One of three fingers of a prize crane's claw. Datum: its hub pivot, 20 mm from the claw's centre line.

- Hub pivot: pin Ø4, in a 3.3 mm slot that starts 5 mm inboard of the pin.
- Link pivot: pin Ø4, 47 mm from the first, in a fork with a 3.3 mm gap.
- The line through both pivots swings from 32° above level (open) to 20° below (shut). Open, the tip should be about 109 mm from the centre line; shut, the three tips meet there.
- Opening stop: a disc 1.5 mm thick, its underside 8 mm above the hub pivot, with a notch 6 mm wide. The finger must touch the notch's bottom, which lies 1.5 mm inboard of the pivot when the claw is wide open. Other notches end 0, 1.5 and 3 mm outboard.
- It carries a third of a 0.3 kg prize. Snapping shut on nothing bends it by an estimated 3.7 N m at the link pivot, or 5.7 N m in the leg if the tips strike each other.
- 9,000 a year.

The two pivots need a thin flat arm, while the prize needs a broad finger turned square to it. Milled from plate, nearly all the metal would be chips. At 9,000 a year a forging die pays, so a 6061 rod is swaged, bent and forged, then solution-treated and aged to T6. Only the arm's faces, the horn and the holes are machined.

- **Arm:** 3 mm thick and 8 deep, widened to 10 mm round the link pivot. Across the 4.1 mm hole the section modulus is about 47 mm³, so 3.7 N m gives 79 MPa before the hole's local peak; a life test must confirm it.
- **Leg:** Ø6.5, with a modulus of 27 mm³. A tip strike's 5.7 N m gives 210 MPa, below yield, but it wears the prong out in time. The arm's edges run into it over 8 mm, without a step.
- **Paddle:** widens to 13.6 mm and thins to 2.6, to slide under a prize. Its tip is rounded to R7.
- **Horn:** stands on the arm beside the hub pivot. Its R0.5 nose meets each notch within the disc's thickness, and a hollow below keeps it off the disc's lower edge.

The part in build123d (millimetres):

```python
"""Prong."""

import functools
import math
from build123d import *

HUB_PIVOT_R, HUB_PIVOT_Z = 20, 116
LUG_PIVOT_R, LUG_PIVOT_Z = 40.5, 189.5
ARM_L, LINK_L = 47, 66
OPEN = -14.5
PIVOT_D = 4.1
BLADE_T = 3
BREAK = 0.3
PRONG_CORNERS = ((0, 0), (21.5, -3), (48.7, 4.5), (72.5, -74.5), (26, -127))
PRONG_BENDS = (25, 12, 45)  # crank, elbow, knee
ARM_DEPTH, LEG_D, LEG_NECK, FORGE_DRAFT = 8, 6.5, 2.5, 3
NECK_DEPTH, LEG_BLEND = 7.6, 8  # past the flats' shoulder, the arm's depth runs out into the round leg
PADDLE = ((0, LEG_D, LEG_D, 2), (0.1, 6.4, 6.5, 2), (0.2, 6.1, 6.6, 2.1), (0.3, 5.3, 7.1, 2.5), (0.4, 4.2, 8.5, 3), (0.5, 3.3, 10.1, 3.5),
          (0.6, 3, 11.1, 3.8), (0.7, 2.9, 11.9, 4), (0.8, 2.8, 12.6, 4), (0.9, 2.7, 13.2, 4), (1, 2.6, 13.6, 4))
TIP_R = 7
ELBOW_D, ELBOW_FILLET = 10, 4.5  # the arm is deeper round the link pivot, inside the link's fork
HORN_TOP, HORN_FOOT, HORN_STOCK, HORN_CORNER, HORN_FILLET = 3, 9.3, 1, 0.7, 2  # a horn on the arm stops the opening
NOSE_H, NOSE_R = 9.2, 0.5  # its round nose meets the bottom of every notch square, within the disc's thickness
THROAT_LEAN, THROAT_H, THROAT_R = 30, 5.5, 1.6  # the horn is hollowed under the nose, and never touches the disc's lower edge
DISC_NOTCH_R = (18.5, 23, 21.5, 20)  # four openings, three times round
HEEL = DISC_NOTCH_R[0] - HUB_PIVOT_R


def arm_angle(lift):
    """Rise of the line through the prong's two pivots, in degrees, with the hub pivot lifted so far above HUB_PIVOT_Z."""
    out, up = LUG_PIVOT_R - HUB_PIVOT_R, LUG_PIVOT_Z - HUB_PIVOT_Z - lift
    reach = math.hypot(out, up)
    return math.degrees(math.atan2(up, out) - math.acos((ARM_L**2 + reach**2 - LINK_L**2) / (2 * ARM_L * reach)))


@functools.cache
def prong_line():
    """The prong's centre line in x and z: arm, crank, arm, elbow, leg, knee, paddle."""
    corners = [Vector(x, 0, z) for x, z in PRONG_CORNERS]
    edges, start = [], corners[0]
    for before, corner, after, radius in zip(corners, corners[1:], corners[2:], PRONG_BENDS):
        way_in, way_out = (corner - before).normalized(), (after - corner).normalized()
        tangent = radius * math.tan(math.radians(way_in.get_angle(way_out)) / 2)
        edges += [Edge.make_line(start, corner - way_in * tangent), Edge.make_tangent_arc(corner - way_in * tangent, way_in, corner + way_out * tangent)]
        start = corner + way_out * tangent
    return edges + [Edge.make_line(start, corners[-1])]


def across(point, way):
    """The plane square to the prong's centre line; its y lies along the pins."""
    return Plane(point, x_dir=Vector(0, 1, 0).cross(way), z_dir=way)


def paddle_section(plane, thick, wide, full):
    """A flattened round, whose faces lean from the middle by the forging's draft."""
    lean = math.tan(math.radians(FORGE_DRAFT)) * wide / 2 * (full - 2) / 2
    halves = []
    for side in (1, -1):
        points = []
        for k in range(11):
            turn = math.pi * (k - 0.45 * (full - 2) * math.sin(math.pi * k / 5)) / 10
            rise = abs(math.sin(turn)) ** (2 / full) if 0 < k < 10 else 0
            points.append(plane.from_local_coords(((thick / 2 - lean * rise) * math.copysign(abs(math.cos(turn)) ** (2 / full), math.cos(turn)), side * rise * wide / 2)))
        ways = [plane.x_dir * -lean + plane.y_dir * (way * side * wide / 2) for way in (1, -1)]
        halves.append(Edge.make_spline(points, [w.normalized() for w in ways], scale=False))
    return Face(Wire(halves))


def arm_section(plane):
    """The flat arm where it ends, with the forging's draft on its edges."""
    crown = ARM_DEPTH / 2 - BLADE_T / 2 * math.tan(math.radians(FORGE_DRAFT))
    half = [(ARM_DEPTH / 2, 0), (crown, BLADE_T / 2), (-crown, BLADE_T / 2)]
    return Face(Wire.make_polygon([plane.from_local_coords((side * x, side * y)) for side in (1, -1) for x, y in half]))


def leg_section(plane, depth):
    """A round or an oval, parted where the arm's corners run into it."""
    share = math.asin(BLADE_T / LEG_D) / math.pi
    spans = (0, share), (share, 1 - share), (1 - share, 1)
    return Face(Wire([half.trim(*span) for half in paddle_section(plane, depth, *PADDLE[0][2:]).edges() for span in spans]))


def arm_outline():
    """The flat arm with its eye, its elbow and the forged horn, as a sketch in x and y."""
    with BuildSketch(mode=Mode.PRIVATE) as horn:
        front, top = HEEL - HORN_STOCK, NOSE_H + NOSE_R + HORN_STOCK
        Polygon((front, 0), (HEEL + HORN_FOOT, 0), (HEEL + HORN_TOP, top), (front, top), align=None)
        fillet(horn.vertices().group_by(Axis.Y)[-1], HORN_CORNER)
    with BuildSketch() as arm:
        trace([Plane.XZ.to_local_coords(e) for e in prong_line()[:5]], ARM_DEPTH)
        Circle(ARM_DEPTH / 2)
        with Locations((ARM_L, 0)):
            Circle(ELBOW_D / 2)
        offset(amount=ELBOW_FILLET)
        offset(amount=-ELBOW_FILLET)
        add(horn.sketch, rotation=-arm_angle(OPEN))
        offset(amount=HORN_FILLET)
        offset(amount=-HORN_FILLET)
    return arm.sketch


def horn_cut():
    """What is milled off the horn, to leave its throat, nose and top; it stands as in the wide-open claw."""
    lean, top = math.radians(THROAT_LEAN), NOSE_H + NOSE_R
    apex = HEEL + NOSE_R - NOSE_R / math.tan(math.pi / 4 - lean / 2)
    behind, ahead, above = HEEL - ARM_DEPTH / 2, HEEL + 2 * HORN_TOP, top + 2 * HORN_STOCK
    with BuildSketch() as cut:
        Polygon((behind, THROAT_H), (apex + (top - THROAT_H) * math.tan(lean), THROAT_H), (apex, top), (ahead, top), (ahead, above), (behind, above), align=None)
        fillet(cut.vertices().group_by(Axis.Y)[0].sort_by(Axis.X)[-1], THROAT_R)
        fillet(cut.vertices().sort_by_distance((apex, top))[0], NOSE_R)
    return cut.sketch


def prong_forging(stock=0):
    """The prong without its holes and its nose; stock is left on both faces of the arm."""
    leg, knee, paddle = prong_line()[4:]
    lower = Wire([knee, paddle])
    start, down = leg @ 0, leg % 0
    with BuildPart() as prong:
        extrude(Plane.XZ * arm_outline(), BLADE_T / 2 + stock, both=True, taper=FORGE_DRAFT)
        with BuildSketch(Plane(start, x_dir=down, z_dir=down.cross(Vector(0, 1, 0)))):  # the arm ends square, and its stock with draft
            half = [(0, BLADE_T / 2), (-BLADE_T * math.tan(math.radians(FORGE_DRAFT)), BLADE_T / 2 + BLADE_T), (leg.length + BREAK, BLADE_T / 2 + BLADE_T)]
            Polygon(*[(x, -y) for x, y in half], *half[::-1], align=None)
        extrude(amount=ARM_DEPTH, both=True, mode=Mode.SUBTRACT)
        loft([arm_section(across(start, down)), leg_section(across(start + down * LEG_NECK, down), NECK_DEPTH),
              *[leg_section(across(point, down), LEG_D) for point in (start + down * LEG_BLEND, leg @ 1)]], ruled=True)
        loft([paddle_section(across(lower @ share, lower % share), *sizes) for share, *sizes in PADDLE])
        with BuildSketch(Plane(paddle @ 1, x_dir=paddle % 1, z_dir=(paddle % 1).cross(Vector(0, 1, 0)))):
            Rectangle(2 * TIP_R, 3 * TIP_R)
            with Locations((-TIP_R - BREAK, 0)):
                Circle(TIP_R, mode=Mode.SUBTRACT)
        extrude(amount=LEG_D, both=True, mode=Mode.SUBTRACT)
    return prong.part


with BuildPart() as prong:
    add(prong_forging())
    with BuildSketch(Plane.XZ):
        with Locations((0, 0), (ARM_L, 0)):
            Circle(PIVOT_D / 2)
        add(horn_cut(), rotation=-arm_angle(OPEN))
    extrude(amount=BLADE_T, both=True, mode=Mode.SUBTRACT)

result = prong.part
```
